This pin locks a folding drone arm by hand, and it must leave no play.

Heights are from the upper face of the hinge's lower jaw, on the pin's axis.

- Guide: a fixed body with an 8 mm bore from -0.5 down to -17.1, then an M6 thread down to -26.5.
- Seat, in the arm: a 60 degree countersink, 8 mm wide at its face (+0.4) and narrowing to a 4 mm hole. Its centre lies 0.3 mm farther out than the pin's axis, so that the pin draws the arm inward.
- Below the body sits a star knob with an M6 bush 12 mm deep, cross-drilled 2 mm at 6 mm from its face.
- A hand gives 2 N m. That makes 1.6 kN along the axis and 1.9 kN sideways on the seat.
- Withdrawn, the pin must lie wholly below the jaw's face, and it must not come out of the body.
- Vibration must not turn it.

Mud, spray and washing. 4,000 a year.

The pin has to be a wedge, a guide and a screw in one, all round about one axis, so I turn it from 303 stainless, which also stands the washing.

The cone has the seat's 30 degree flank and runs from 7.96 to 3 mm over 4.3 mm. Five turns of M6 lower it 5 mm and bring its tip 0.8 mm below the jaw. There the shank's end meets the floor of the bore, so the pin can't be lost.

The 12 mm shank runs in the bore with 0.04 mm of play and is supported almost up to the cone. The 1.9 kN is then nearly pure shear: 38 MPa. The thinnest place under the axial load is the 4.6 mm thread relief, at 1,600 / 16.6 = 96 MPa.

A groove 5.6 mm across and 2 mm wide holds an O-ring, whose friction in the bore keeps the setting. A 2 mm cross hole pins the knob to the stem.

The part in OpenSCAD (millimetres):

```openscad
// Lock pin. z = 0 is the foot of the cone, 0.085 mm below the jaw's upper face when the pin is home.

$fn = 96;
eps = 0.01;

LOCK_PIN = 8;
LOCK_TIP = 3;
LOCK_CONE = 30;
LOCK_PLAY = 0.04;
LOCK_SHANK = 12;
LOCK_STEM = 6;
LOCK_STEM_L = 30;
LOCK_STEM_RELIEF = [4.6, 2];
LOCK_GROOVE = [5.6, 2];
LOCK_RING_Z = -6;
KNOB_BORE = 12;
KNOB_PIN = 2;
KNOB_PIN_Z = 6;

LOCK_R = (LOCK_PIN - LOCK_PLAY) / 2;
LOCK_CONE_H = (LOCK_R - LOCK_TIP / 2) / tan(LOCK_CONE);
LOCK_END = -LOCK_SHANK - LOCK_STEM_L;
KNOB_Z = LOCK_END + KNOB_BORE;

module washer(bore, d, t) {
    difference() {
        cylinder(d = d, h = t);
        translate([0, 0, -eps])
            cylinder(d = bore, h = t + 2 * eps);
    }
}

stem = LOCK_STEM / 2;
groove = LOCK_GROOVE[0];
wide = LOCK_GROOVE[1];
relief = LOCK_STEM_RELIEF[0];
long = LOCK_STEM_RELIEF[1];

module pin() {
    difference() {
        rotate_extrude()
            polygon([
                [0, LOCK_END],
                [stem - 0.6, LOCK_END],
                [stem, LOCK_END + 0.6],
                [stem, -LOCK_SHANK - long],
                [relief / 2, -LOCK_SHANK - long],
                [relief / 2, -LOCK_SHANK],
                [LOCK_R - 0.5, -LOCK_SHANK],
                [LOCK_R, 0.5 - LOCK_SHANK],
                [LOCK_R, 0],
                [LOCK_TIP / 2, LOCK_CONE_H],
                [0, LOCK_CONE_H]
            ]);
        translate([0, 0, LOCK_RING_Z - wide / 2])
            washer(groove, LOCK_PIN, wide);
        translate([0, 0, KNOB_Z - KNOB_PIN_Z])
            rotate([0, 90, 0])
                cylinder(d = KNOB_PIN, h = 2 * LOCK_STEM, center = true);
    }
}

pin();
```
